- Job: joins one side of a ball valve's centre body to a welded pipe, and lets the body be taken out later.
- Datum: the flat joint face where it meets the body.
- Pipe: 42.4 x 3.2 mm, butt weld to EN 12627. The weld tip lies 75 mm from the datum.
- Body: 62.5 mm across, with a recess 58 mm across and 2.25 mm deep. In it lies a gasket 58/54 x 1.5 mm that must be squeezed by 0.25 mm as the faces meet.
- A valve seat, 54 mm across, rests on the joint face inside the gasket.
- Four M10 tie bolts on a 52 x 52 mm square run past the body; heads 16 mm across flats, washers 18.1 mm.
- Clear bore 32 mm.
- Water, oil, nitrogen at 40 bar; steam to 150 °C. No rust.
- 6,000 a year.

The end must weld to the pipe, seal against the body and carry four bolts, so its shape runs from a tube to a flange with ears. Investment casting in 304 gives that shape with little to cut.

A tongue 1 mm high, 57.9 mm outside, enters the 58 mm recess. It centres the body, and 1 + 1.5 − 2.25 gives the 0.25 mm squeeze. It is also all that has to be cleared when the body comes out.

The flange is 7.5 mm thick. Ears of 9 mm radius surround 10.5 mm holes, and the hub is cut back by 20 mm circles so that heads and washers sit flat.

The bore is 32 mm and opens to 36 mm towards the tip to match the pipe. The tip has a 1 mm land and a 35° bevel. Its 3.2 mm wall carries 4 × 36 / (2 × 3.2) = 23 MPa. The joint face's outer edge is chamfered 0.4 mm.

The part in CadQuery (millimetres):

```python
"""Weld end."""

from math import hypot, radians, tan
import cadquery as cq

PLAY = 0.1  # on the diameter: once off the tongue's outside, three times onto its inside
WAX_STOCK = 1
EDGE_BREAK = 0.4
PORT, VALVE_L = 32, 195
BODY_L = 45
RIM_D = 62.5
SEAT_D = 54
GASKET_D = 58
TONGUE_H = 1
TIE, TIE_HOLE, EAR_R, FLANGE_T = 26, 10.5, 9, 7.5
TUBE_D, TIP_L = 44, 18
TIP_D, TIP_BORE, TIP_LAND, BEVEL = 42.4, 36, 1, 35  # butt-weld end, EN 12627 DN32
TIES = [(a * TIE, b * TIE) for a in (-1, 1) for b in (-1, 1)]


def turned(*outline):
    """A solid of revolution about z, from (radius, z) corners."""
    return cq.Workplane("XZ").polyline(outline).close().revolve(360, (0, 0, 0), (0, 1, 0))


def ring(outside, inside, height, z=0):
    return cq.Workplane("XY", origin=(0, 0, z)).circle(outside / 2).circle(inside / 2).extrude(height)


def end_flange():
    flange = cq.Workplane("XY").circle(RIM_D / 2).extrude(FLANGE_T)
    for angle in (45, -45):
        ears = (
            cq.Workplane("XY")
            .slot2D(2 * hypot(TIE, TIE) + 2 * EAR_R, 2 * EAR_R, angle)
            .extrude(FLANGE_T)
        )
        flange = flange.union(ears)
    return (
        flange.edges("|Z")
        .filter(lambda e: hypot(e.Center().x, e.Center().y) < RIM_D / 2 + 1 and abs(e.Center().y) > 1)
        .fillet(4)
        .faces(">Z").edges().fillet(0.8)
        .faces("<Z").edges().chamfer(EDGE_BREAK)
    )


def end_casting():
    length, r = (VALVE_L - BODY_L) / 2 + WAX_STOCK, TUBE_D / 2
    profile = (
        cq.Sketch()
        .polygon([
            (0, FLANGE_T), (30, FLANGE_T), (27.5, FLANGE_T + 4), (r, FLANGE_T + 6),
            (r, length), (0, length), (0, FLANGE_T),
        ])
        .vertices(cq.selectors.BoxSelector((r - 1, FLANGE_T + 3, -1), (28.5, FLANGE_T + 7, 1)))
        .fillet(5)
    )
    hub = cq.Workplane("XZ").placeSketch(profile).revolve(360, (0, 0, 0), (0, 1, 0))
    # room for the bolt heads
    heads = cq.Workplane("XY", origin=(0, 0, FLANGE_T)).pushPoints(TIES).circle(EAR_R + 1).extrude(10)
    core = PORT / 2 - WAX_STOCK
    return end_flange().union(hub.cut(heads)).cut(
        turned((0, 0), (core, 0), (core, 8), (TIP_BORE / 2, 20), (TIP_BORE / 2, length), (0, length))
    )


def tip_outline():
    length, land = (VALVE_L - BODY_L) / 2, TIP_BORE / 2 + TIP_LAND
    return [
        (land, length),
        (TIP_D / 2, length - (TIP_D / 2 - land) * tan(radians(BEVEL))),
        (TIP_D / 2, length - TIP_L),
        (TUBE_D / 2 + 0.5, length - TIP_L - 3),
    ]


tip = tip_outline()
result = (
    end_casting()
    .union(ring(GASKET_D - PLAY, SEAT_D + 3 * PLAY, TONGUE_H, -TONGUE_H))  # centres the body and presses the gasket
    .cut(turned((0, tip[0][1]), *tip, (TUBE_D, VALVE_L), (0, VALVE_L)))
    .cut(cq.Workplane("XY").circle(PORT / 2).extrude(VALVE_L))
    .cut(cq.Workplane("XY").pushPoints(TIES).circle(TIE_HOLE / 2).extrude(FLANGE_T))
)
```
